Track tension is set by moving the front idler's axle along the outside of a robot's tub wall. This part carries the axle and is clamped to the wall. The datum is the axle's centre; "behind" means toward the sprocket.

- Axle: 30 mm spigot, 36 mm shoulder, welded in.
- Wall: four horizontal slots for M10 screws put in from inside. Mid-height lines are 34 mm above and below the axle; screws stand 8 mm ahead and 58 mm behind.
- Screw length left beyond the wall: 10.5 mm. Nobody can reach a nut outside.
- A 20 × 40 mm threaded block, centred 88 mm behind, is welded to the outer face and pushed by the adjusting screw.
- Travel: 30 mm back, 15 mm forward. A fixed lug stands 149 mm behind.
- Load: 2.6 kN rearward, 125 mm outside the wall.
- 80 a year, both sides of the robot.

The pull acts 125 mm out from the wall, so it tips the plate as well as dragging it: 2.6 × 125 = 325 N·m, turning about the rear end. The plate therefore reaches 103 mm behind the axle. From that edge the front screws have a lever of 111 mm and see about 1.3 kN each, which is light for M10.

It is 10 mm S355, laser-cut, with the four M10 holes drilled and tapped in a jig. The thickness gives a full 10 mm of thread, so no nuts are needed outside. The axle's hole is 30.3 mm, a slip fit for welding.

The plate is 100 mm high, which leaves 16 mm from the screws' centres to the edges. Its rear corners are cut off, but the end stays wide enough for the 40 mm block. Drawn fully back, the end is 16 mm short of the lug. The outline is symmetrical about the travel line, so one plate fits both sides.

The part in build123d (millimetres):

```python
"""Tension slide."""

from functools import cache
from build123d import *

SLIDE_T, SLIDE_FRONT, SLIDE_REAR, SLIDE_H = 10, -26, 103, 100
SLIDE_BOLTS = tuple((y, z) for y in (-8, 58) for z in (-34, 34))
IDLER_SPIGOT_D = 30


def outline(points):
    """A polygon; a third figure rounds that corner."""
    with BuildSketch() as sketch:
        with BuildLine():
            Polyline(*[p[:2] for p in points], close=True)
        make_face()
        for x, y, radius in (p for p in points if len(p) == 3):
            fillet(sketch.vertices().sort_by_distance((x, y, 0))[0], radius)
    return sketch.sketch


@cache
def make_tension_slide():
    with BuildPart() as slide:
        with BuildSketch():
            add(outline([(x, way * y, 12) for way in (1, -1) for x, y in ((SLIDE_FRONT, SLIDE_H / 2), (76, SLIDE_H / 2), (SLIDE_REAR, 26))[::way]]))
            Circle(IDLER_SPIGOT_D / 2 + 0.15, mode=Mode.SUBTRACT)
            with Locations(*SLIDE_BOLTS):
                Circle(5, mode=Mode.SUBTRACT)  # M10
        extrude(amount=SLIDE_T)
    return slide.part


result = make_tension_slide()
```
